Design the block that hooks a floating carriage under one flank of its dovetail guide. It must refit in the same place. In mm, x runs along the travel from the table's middle, y outward from the guide's, z up from the granite.

- Guide (6061): flank 60° to the horizontal, inward and down from y 40.5, z 41. Air film 10 µm.
- Table (6061): underside z 44, grooved to z 45 from y 41.5 to a ground shoulder at y 56. Eight M3 screws reach z 37 at x ±15.5, ±46.5, y 45, 53. Air, 5.2 bar, arrives at x −22, y 47.
- Five orifices, Ø3 × 2.5, feed the film.
- Base top: z 12.
- Ø12 bumpers at y 45, z 25.5 meet the ends at x ±57.5; 750 N estimated.

The film pushes with 245 N, or 291 N under side load, estimated. Keep it light. 15–25 °C, 300 yearly.

The film pushes this block outward and down, so its top land bears on the table's shoulder at y 56. The air itself then holds the block against it.

I mill it from 6061-T6, which expands with guide and table; steel would weigh 2.9 times as much. It is hard anodised.

The bearing face stops at z 21, though the block reaches z 14. The film's middle is then 14 mm below the joint; a face down to z 14 would make that 17.5 mm. At 291 N the inner four screws alone would carry (146 × 21 + 252 × 14) / (4 × 10.7) = 154 N each, in 8 mm of thread.

A 2.5 mm gallery runs 6 mm behind the face and feeds five orifices 22 mm apart. A riser joins it through the second orifice's feed hole. Its O-ring seat is 0.75 mm deep, which squeezes a 1 mm cord by 25%. The orifice seats are 2.4 mm deep, so the bodies stand 0.1 mm proud and are lapped flush with the face.

The part in CadQuery (millimetres):

```python
"""Side block."""

from math import cos, radians, sin, tan
import cadquery as cq

FILM = 0.01  # air gap on each bearing face
PITCH = {2: 0.4, 2.5: 0.45, 3: 0.5, 4: 0.7, 5: 0.8}
RUN_OUT = 2  # pitches drilled beyond a blind thread


def row(count, pitch, middle=0):
    return [middle + pitch * (i - (count - 1) / 2) for i in range(count)]


SEAM = 0.3  # gap between the block and the table's underside, outside the shoulder
GUIDE_W, GUIDE_TOP = 81, 44
GUIDE_LAND, FLANK = 3, 60  # upright edge and angle of the dovetail
AIR_D = 2.5
TABLE = 115
HALF = TABLE / 2
BLOCK_SCREW_XS = row(4, 31)
BLOCK_SCREW_YS = (45, 53)
BLOCK_THREAD = 10
BLOCK_SCREWS = [(x, y) for y in BLOCK_SCREW_YS for x in BLOCK_SCREW_XS]
BLOCK_Z, TOE_Z = 14, 21  # the flank films end at TOE_Z, so that the air has a short lever to spread the carriage
BLOCK_TOP, SHOULDER_Y, LAND_CHAMFER = GUIDE_TOP + 1, 56, 0.3
GALLERY_L = 104
PLUG_DEPTH = 5
FLANK_ORIFICE_XS = row(5, 22)
ORIFICE_L = 2.5
ORIFICE_PROUD = 0.1
SEAT_D, SEAT_DEPTH = 3.1, ORIFICE_L - ORIFICE_PROUD  # as reamed: hard anodising closes the seats to 3.06, which leaves 0.06 for the glue
FEED_X, FEED_D, RISER_Y = FLANK_ORIFICE_XS[1], 2.8, 47
FLANK_Z, FLANK_GALLERY = (TOE_Z + GUIDE_TOP - GUIDE_LAND) / 2, 6
ORING_SEAT_D = 5.2
ORING_SEAT = 0.75


def flank_y(z, off=0):
    """Half the dovetail's width at height z, on a plane that stands `off` its flank."""
    return GUIDE_W / 2 - (GUIDE_TOP - GUIDE_LAND - z) / tan(radians(FLANK)) + off / sin(radians(FLANK))


def in_block(x, depth):
    """The point `depth` behind the middle line of the block's bearing face."""
    off = FILM + depth
    return cq.Vector(x, flank_y(FLANK_Z) + off * sin(radians(FLANK)), FLANK_Z - off * cos(radians(FLANK)))


BLOCK_TOE = flank_y(TOE_Z, FILM)
FEED_DEPTH = (RISER_Y - flank_y(FLANK_Z)) / sin(radians(FLANK))  # where an orifice's bore meets the riser
RISER_L = BLOCK_TOP - in_block(0, FEED_DEPTH).z


def drill(body, plane, points, d, depth):
    """Drills into a face, whose plane has its normal out of the block."""
    return body.cut(cq.Workplane(plane).pushPoints(points).circle(d / 2).extrude(-depth))


def twist_drill(body, plane, points, d, depth):
    tip = cq.Solid.makeCone(d / 2, 0, 0.3 * d, pnt=cq.Vector(0, 0, -depth), dir=cq.Vector(0, 0, -1))
    tips = cq.Workplane(plane).pushPoints(points).eachpoint(lambda loc: tip.moved(loc), useLocalCoordinates=True)
    return drill(body, plane, points, d, depth).cut(tips)


def tap(body, plane, points, d, depth):
    body = drill(body, plane, points, d, depth)
    return drill(body, plane, points, d - PITCH[d], depth + RUN_OUT * PITCH[d])


section = [(BLOCK_TOE, BLOCK_Z), (HALF, BLOCK_Z), (HALF, GUIDE_TOP - SEAM), (SHOULDER_Y, GUIDE_TOP - SEAM), (SHOULDER_Y, BLOCK_TOP - LAND_CHAMFER),
           (SHOULDER_Y - LAND_CHAMFER, BLOCK_TOP), (flank_y(BLOCK_TOP, FILM), BLOCK_TOP), (BLOCK_TOE, TOE_Z)]
top = cq.Plane(origin=(0, 0, BLOCK_TOP), xDir=(1, 0, 0), normal=(0, 0, 1))
flank = cq.Plane(origin=in_block(0, 0), xDir=(1, 0, 0), normal=(0, -sin(radians(FLANK)), cos(radians(FLANK))))
end = cq.Plane(origin=in_block(HALF, FLANK_GALLERY), xDir=(0, 1, 0), normal=(1, 0, 0))
seats = [(x, 0) for x in FLANK_ORIFICE_XS]
mouth = [(0, 0)]
riser = [(FEED_X, RISER_Y)]

block = cq.Workplane("YZ", origin=(-HALF, 0, 0)).polyline(section).close().extrude(TABLE)
block = tap(block, top, BLOCK_SCREWS, 3, BLOCK_THREAD)
block = drill(block, end, mouth, AIR_D, GALLERY_L)
block = tap(block, end, mouth, 3, PLUG_DEPTH)
block = drill(block, flank, seats, SEAT_D, SEAT_DEPTH)
block = drill(block, flank, seats, FEED_D, FLANK_GALLERY)
block = twist_drill(block, flank, [(FEED_X, 0)], FEED_D, FEED_DEPTH + 1)
block = twist_drill(block, top, riser, AIR_D, RISER_L)
block = drill(block, top, riser, ORING_SEAT_D, ORING_SEAT)

result = block
```
